The battery pack and cargo of a multirotor ride on this part, strapped down over the body.

- Payload: 7 kg, so 69 N, and 1.7 times that in a full-thrust climb, spread between y -92 and 75. Datum is the craft's centre, nose toward -y.
- Pads: six of rubber, 2 mm thick, are stuck to the top face and carry the pack clear of the screw heads, which stand 1.65 mm high.
- Supports: M3 standoffs at (±15, -122), (±19.3, ±34) and (±15, 104), screwed from above. Two more at (±25, 70) only touch from below.
- Straps: 20 mm webbing, one toward each end of the pack.
- Two camera cheeks, 2 mm thick, come up from below at x ±15. Their tabs are 9.4 mm long, centred on y -103, and rise 1.5 mm.
- The plate must lift off with a hex key to reach the electronics.
- Flown outdoors in dry weather; 500 a year.

A long flat plate on many supports can be thin. The longest span is the 88 mm from the nose standoffs to the next pair. With half the payload at its middle, the nose standoffs carry 17 N. The waist, 37 mm wide, lies 40 mm behind them and so sees 0.68 N m. At 2 mm thick it has 25 mm³, which gives 28 MPa, or 47 in a full-thrust climb. Phenolic laminate is allowed 50, so there is little to spare.

The plate is routed from sheet, 234 by 62 mm, and narrows at nose and tail to follow the standoffs. Four slots, 21 by 2.2 mm, take the webbing at x ±19.3. Two of 14 by 2.2 mm locate the cheeks, whose tabs end below the top face and so can't rub the pack. A second such pair, at x ±10.6, stays empty. Small slanted windows along the middle take out some weight. Eight screws free the plate.

CAD program (CadQuery, mm):

```python
"""Top plate."""

import math
import cadquery as cq

M3_CLEAR = 3.2
THIN_T = 2
NOSE_POST = (15, -122)
MID_POST = (19.3, 34)
TAIL_POST = (15, 104)
SLOT_W, CUT_R = 2.2, 1.1
CHEEK_X = 15
TAB_Y = -103
TAB_SLOT_L = 14


def flipped(corners, sx=1, sy=1):
    """Mirrored corners, still in the same sense of rotation."""
    return [(sx * x, sy * y, *rest) for x, y, *rest in corners][::sx * sy]


def whole(half):
    """The half at +x and its mirror image."""
    return half + flipped([c for c in half if c[0]], -1)


def four(x, y):
    return [(x, y), (-x, y), (-x, -y), (x, -y)]


def pair(x, y):
    return [(x, y), (-x, y)]


def slot(x, y, length):
    return [(x + dx, y + dy, CUT_R) for dx, dy in four(SLOT_W / 2, length / 2)]


def both_sides(windows):
    return [flipped(w, side) for w in windows for side in (1, -1)]


def diamond(x0, x1, y0, y1, rise):
    return [(x0, y0, CUT_R), (x1, y0 + rise, CUT_R), (x1, y1 + rise, CUT_R), (x0, y1, CUT_R)]


def roundings(corners):
    """For each corner: where its arc starts, its middle, and where it ends."""
    arcs = []
    for before, (x, y, radius), after in zip(corners[-1:] + corners, corners, corners[1:] + corners[:1]):
        corner = cq.Vector(x, y)
        back, ahead = (cq.Vector(*before[:2]) - corner).normalized(), (cq.Vector(*after[:2]) - corner).normalized()
        half = back.getAngle(ahead) / 2
        reach, sag = radius / math.tan(half), radius / math.sin(half) - radius
        arcs.append((corner + back * reach, corner + (back + ahead).normalized() * sag, corner + ahead * reach))
    return arcs


def outline(corners):
    """A closed wire with rounded corners."""
    arcs = roundings(corners)
    wire = cq.Workplane("XY").moveTo(arcs[0][0].x, arcs[0][0].y)
    for (start, middle, end), following in zip(arcs, arcs[1:] + arcs[:1]):
        wire = wire.threePointArc(middle.toTuple()[:2], end.toTuple()[:2])
        if (following[0] - end).Length > 1e-6:
            wire = wire.lineTo(following[0].x, following[0].y)
    return wire.close()


TOP_PLATE = whole([(6, -120.5, 3), (11.5, -126.2, 3), (19.2, -126.2, 4.2), (18.5, -82, 4), (30.5, -75, 3), (30.5, -66, 2), (29.3, -63, 2), (29.3, -48, 2),
                   (31, -45, 2), (31, 48, 2), (29.3, 51, 2), (29.3, 66, 2), (30.5, 73, 2), (17, 84, 6), (19.6, 108.2, 4), (11, 108.2, 3), (7.5, 96, 5)])
TOP_WINDOWS = [*both_sides([slot(CHEEK_X, TAB_Y, TAB_SLOT_L), slot(10.6, -109, TAB_SLOT_L), slot(19.3, -64, 21), slot(19.3, 56, 21),
                            diamond(2.5, 8.3, -75, -66, 6), diamond(3, 8.5, -45, -37, 4.5), diamond(3, 9, -16, -8, -5.5), diamond(3, 9, 11, 18, 5.5),
                            diamond(2.5, 8.3, 38, 46, 6)]),
               [(0, 54, CUT_R), (3.5, 60, CUT_R), (0, 65, CUT_R), (-3.5, 60, CUT_R)]]
TOP_HOLES = {M3_CLEAR: [*pair(*NOSE_POST), *four(*MID_POST), *pair(*TAIL_POST)]}

part = outline(TOP_PLATE).extrude(THIN_T)
for window in TOP_WINDOWS:
    part = part.cut(outline(window).extrude(THIN_T))
for diameter, places in TOP_HOLES.items():
    part = part.faces(">Z").workplane(origin=(0, 0, 0)).pushPoints(places).hole(diameter)

result = part
```
